Design the hot plate that presses a transfer into the flat well of a ceramic plate. The well is 140 mm across, the transfer up to 120 mm, and the ceramic may sit a few millimetres off centre. On the back go a ring heater (130 mm outside, 80 mm inside, 600 W) with four M4 screws at 52 mm radius, and three M5 screws at 25 mm radius that enter 9.1 mm and hold 12 mm spacers. Inside the ring there are also an M6 temperature sensor at 30 mm, an M4 cut-out at 28 mm and an M4 earth screw at 30 mm. The spacers push with 2.5 kN in all, and the face runs at up to 288 °C. It should heat evenly and quickly; 1,000 are needed a year.

The heater is a ring, but the face must be hot in the middle too, so the plate has to conduct well. Aluminium 6061 does, and at about 0.64 kg it warms quickly. It loses its temper at 288 °C, but the stress is low: roughly 4 MPa if the spacers are taken as a ring.

The face is 132 mm across. It covers the transfer and leaves 4 mm of free well all round for a plate that sits off centre. The edge then widens to 140 mm over 10 mm of height, so 5 mm of metal stands outside the heater ring.

The thickness of 16 mm comes from the screws. The M5 holes are drilled 13.5 mm deep, which leaves 2.5 mm of solid metal, so the pressing face stays unbroken. All threads are blind and enter from the back.

It is turned from bar, which makes the face flat, then drilled and tapped in a jig. The aluminium stays bare.

The model, in OpenSCAD:

```openscad
// Platen.

$fn = 96;
eps = 0.01;

PITCH = [[3, 0.5], [4, 0.7], [5, 0.8], [6, 1], [8, 1.25], [10, 1.5], [12, 1.75], [16, 2]];

function polar(r, angle) = [r * cos(angle), r * sin(angle)];

FACE_D = 132;
PLATEN_D = 140;
PLATEN_T = 16;
PLATEN_RIM = 6;
SPACER_H = 15;
SPACER_R = 25;
SPACER_ANGLES = [60, 180, 300];
MOUNT_T = 6;
MOUNT_SCREW = 30;
MOUNT_SUNK = 0.1;
RING_SCREWS = [for (k = [0:3]) polar(52, 90 * k)];
POSTS_ANGLE = 120;
CUTOUT_AT = polar(28, POSTS_ANGLE);
PROBE_AT = polar(30, 225);
BOND_AT = polar(30, 258);
SPACERS = [for (angle = SPACER_ANGLES) polar(SPACER_R, angle)];

// Tapped and drilled depth for a screw that enters by length.
function tap_depths(d, length) =
    let (pitch = lookup(d, PITCH))
    [length + 1.5 * pitch, length + 3 * pitch + 0.4 * d];

// The room of a blind tapped hole, down from z = 0.
module tapped(d, deep, drilled) {
    core = (d - lookup(d, PITCH)) / 2;
    rotate_extrude()
        polygon([
            [0, eps], [d / 2, eps], [d / 2, -deep], [core, -deep],
            [core, -drilled + 0.6 * core], [0, -drilled]
        ]);
}

PLATEN_TAPS = [  // thread, length of screw in it, places
    [4, 6, concat(RING_SCREWS, [CUTOUT_AT])],
    [4, 7.2, [BOND_AT]],
    [6, 6, [PROBE_AT]],
    [5, MOUNT_SCREW + MOUNT_SUNK - MOUNT_T - SPACER_H, SPACERS]
];

module platen() {
    difference() {
        rotate_extrude($fn = 360)
            polygon([
                [0, 0], [FACE_D / 2, 0], [PLATEN_D / 2, PLATEN_T - PLATEN_RIM],
                [PLATEN_D / 2, PLATEN_T], [0, PLATEN_T]
            ]);
        for (tap = PLATEN_TAPS) {
            depths = tap_depths(tap[0], tap[1]);
            for (at = tap[2])
                translate([at[0], at[1], PLATEN_T])
                    tapped(tap[0], depths[0], depths[1]);
        }
    }
}

platen();
```
